A floor-standing laboratory freezer needs the left outer wall of its cabinet, 2,000 a year, with a vacuum panel and foam bonded behind it and room air at up to 32 °C outside. All sizes run from the wall's lower front outer corner: the floor and roof sheets are 1,525 mm apart over their outer faces, 736.5 mm deep, and end 20 mm inboard; a plastic frame bonds to the front from 7 mm inboard; the back sheet covers the rear and takes 4.2 mm tapping screws 12 mm inboard, at a height of 27.5 mm and three more at 490 mm steps. The door's striker sits outside on two M6 screws, 51.5 mm back at heights of 755 and 805 mm, which thread into a plate behind the wall, and it pulls forward with up to 510 N.

The wall has to close one side of the cabinet, join four neighbours at its edges and take the latch's pull. I use 1 mm steel DC01, laser-cut, bent and powder-coated; the panel and foam bonded behind it keep the large face flat.

All four edges turn in by 20 mm. At top and bottom they meet the roof and floor edge to edge, so the welds lie on flat faces. At the front, 13 mm of the edge lies under the frame for bonding. At the rear, four 3.2 mm holes take the tapping screws.

The inside bend radius is 1 mm, and the corners are relieved so that the edges fold without tearing.

Two 6.6 mm holes clear the striker's screws. If the joint slips until the screws bear on the sheet, the pressure is 510 / (2 x 6 x 1) = 43 MPa, under a third of this steel's lowest yield, 140 MPa.

The model, in CadQuery:

```python
"""Shell left. The origin is the middle of the outer face; x runs to the rear, y up and z inboard."""

import cadquery as cq

DEPTH, HEIGHT, SILL, SKIN, LIP = 740, 1525, 425, 1, 20
MID = SILL + HEIGHT / 2
FRAME_T = 2.5
SHELL_D = DEPTH - SKIN - FRAME_T
SHELL_Y = FRAME_T + SHELL_D / 2
BACK_SCREWS = [(z, 12) for z in (-735, -245, 245, 735)]
LATCH_Y = -50
LATCH_Z = 1205
REACH = 68
STRIKER_HOLES = [(-36, -25), (-36, 25)]
STRIKER_SCREWS = [(LATCH_Y + REACH - x - SHELL_Y, LATCH_Z + y - MID) for x, y in STRIKER_HOLES]


def lip(edge, side, t, wall):
    """A bent-up wall at x = edge, between neighbours at y = -side and y = side, at a radius of t."""
    bend = (
        cq.Workplane("XZ")
        .moveTo(edge - 3 * t, 0)
        .lineTo(edge - 2 * t, 0)
        .tangentArcPoint((edge, 2 * t), relative=False)
        .lineTo(edge, wall)
        .lineTo(edge - t, wall)
        .lineTo(edge - t, 2 * t)
        .tangentArcPoint((edge - 2 * t, t), relative=False)
        .lineTo(edge - 3 * t, t)
        .close()
        .extrude(side - 2 * t, both=True)
    )
    upper = (
        cq.Workplane("XY")
        .box(t, 2 * (side - t - 0.1), wall - 2 * t, centered=(True, True, False))
        .translate((edge - t / 2, 0, 2 * t))
    )
    return bend.union(upper)


def tray(width, height, t, wall):
    """Sheet on z = 0 with walls of this height on all four sides, at a radius of t."""
    half = [width / 2, height / 2] * 2
    body = cq.Workplane("XY").box(width - 4 * t, height - 4 * t, t, centered=(True, True, False))
    for k in range(4):
        side = lip(half[k], half[k - 1], t, wall)
        body = body.union(side.rotate((0, 0, 0), (0, 0, 1), 90 * k))
    return body


striker_holes = (
    cq.Workplane("XY")
    .pushPoints(STRIKER_SCREWS)
    .circle(6.6 / 2)
    .extrude(2 * SKIN, both=True)
)
back_holes = (
    cq.Workplane("YZ", origin=(SHELL_D / 2, 0, 0))
    .pushPoints(BACK_SCREWS)
    .circle(3.2 / 2)
    .extrude(8, both=True)
)

result = tray(SHELL_D, HEIGHT, SKIN, LIP).cut(striker_holes).cut(back_holes)
```
